A drone's landing leg must plug in and out by hand. You are designing the socket that receives it. Datum: the centre of the mount's lower face, with the leg's axis running down from it, 25° off vertical.

- Mount: 28 mm round face with a 12 mm bore 4.5 mm deep, and an M6 thread behind it for a cap screw (head 10 × 6 mm).
- Seal: an O-ring 28 × 2 round the mount, its lower side level with the datum. The surrounding skin is flush with the datum and its hole opens to 32.1 mm. Your part must hold the ring up in there.
- Leg: 16 mm tube with a 14 mm bore. A 4 mm spring button, 12 mm from its end, stands out 3.5 mm and locks it. A release button at 36 mm must stay free.

The foot, 324 mm down the axis, may push straight up with 157 N. Rain and mud. Per year: 320, four on each aircraft.

At the datum the foot's push makes 157 × 324 × sin 25° = 21.5 N m. The tube is held over 23 mm of a 16.1 mm bore, which leaves the release button well outside. The wall tapers from 34 mm outside at the top, where the bending is greatest, to 23.5 mm at the mouth.

It is turned from 6061 bar from both ends and anodised. A 12 mm spigot, 4 mm long, centres it in the mount. The M6 head sinks into an 11 mm recess 6 mm deep, and the tube's end seats on the ledge round it. A head that stands slightly proud does no harm, since it passes into the tube's 14 mm bore.

A step 31 mm across and 0.5 mm high reaches the skin's opening and keeps the O-ring up in it. The 34 mm shoulder below it covers the hole.

The button's hole is 4.5 mm, drilled in a jig 0.15 mm lower than the button's nominal place, so the button springs out before the tube bottoms. Three shallow grooves run round the outside.

CAD program (CadQuery, mm):

```python
"""Leg socket. Z runs up the leg's axis from the 34 mm shoulder, which lies 0.5 mm below the brief's datum."""

import cadquery as cq

CLEAR = {2: 2.4, 2.5: 2.9, 3: 3.4, 4: 4.5, 6: 6.6}  # ISO 273 medium
LEAD = 0.5  # lead-in chamfer
LEG_D = 16
LEG_SEAT = -9
LEG_SOCKET_D, LEG_SOCKET_END_D, LEG_SOCKET_L = 34, 23.5, 32
LEG_GROOVES, LEG_GROOVE_W, LEG_GROOVE_DEPTH = (-14.5, -21, -27.5), 2, 1.2
LEG_PILOT_D = 12
LEG_PILOT_L = 4
LEG_BOLT_SEAT = -3
LEG_HEAD_ROOM_D = 11
LEG_STEP_D, LEG_STEP_H = 31, 0.5  # the socket's step, which pushes the O-ring up the lead-in of the skin's hole and keeps it there
BUTTON_D = 4
BUTTONS_Z = (-21, -45)


def chamfered(profile):
    """The points (radius, z) of a turned profile given as (diameter, z); a third number chamfers that corner."""
    corners, points = [cq.Vector(p[0] / 2, p[1], 0) for p in profile], []
    for k, p in enumerate(profile):
        near = (corners[k - 1], corners[(k + 1) % len(corners)]) if len(p) > 2 else ()
        points += [corners[k] + (other - corners[k]).normalized() * p[2] for other in near] or [corners[k]]
    return [(p.x, p.y) for p in points]


LEG_PILOT_END = LEG_STEP_H + LEG_PILOT_L


def leg_socket_d(z):
    return LEG_SOCKET_D + (LEG_SOCKET_D - LEG_SOCKET_END_D) * z / LEG_SOCKET_L


LEG_SOCKET_OUTSIDE = [
    (LEG_SOCKET_END_D, -LEG_SOCKET_L, 1), (LEG_SOCKET_D, 0, LEAD), (LEG_STEP_D, 0), (LEG_STEP_D, LEG_STEP_H),
    (LEG_PILOT_D - 0.04, LEG_STEP_H), (LEG_PILOT_D - 0.04, LEG_PILOT_END, LEAD),
]
LEG_SOCKET_INSIDE = [
    (LEG_D + 0.1, -LEG_SOCKET_L, 1), (LEG_D + 0.1, LEG_SEAT), (LEG_HEAD_ROOM_D, LEG_SEAT), (LEG_HEAD_ROOM_D, LEG_BOLT_SEAT),
    (CLEAR[6], LEG_BOLT_SEAT), (CLEAR[6], LEG_PILOT_END),
]

socket = (
    cq.Workplane("XZ")
    .polyline(chamfered([*LEG_SOCKET_OUTSIDE, *LEG_SOCKET_INSIDE[::-1]]))
    .close()
    .revolve(360, (0, 0, 0), (0, 1, 0))
)

for z in LEG_GROOVES:
    d = round(leg_socket_d(z) - 2 * LEG_GROOVE_DEPTH, 1)
    groove = (
        cq.Workplane("XY", origin=(0, 0, z - LEG_GROOVE_W / 2))
        .circle(LEG_SOCKET_D / 2)
        .circle(d / 2)
        .extrude(LEG_GROOVE_W)
    )
    socket = socket.cut(groove)

# the button springs out before the tube bottoms
button_hole = (
    cq.Workplane("YZ", origin=(LEG_SOCKET_D / 2 - 2, 0, BUTTONS_Z[0] - 0.15))
    .circle((BUTTON_D + 0.5) / 2)
    .extrude(-9)
)

result = socket.cut(button_hole)
```
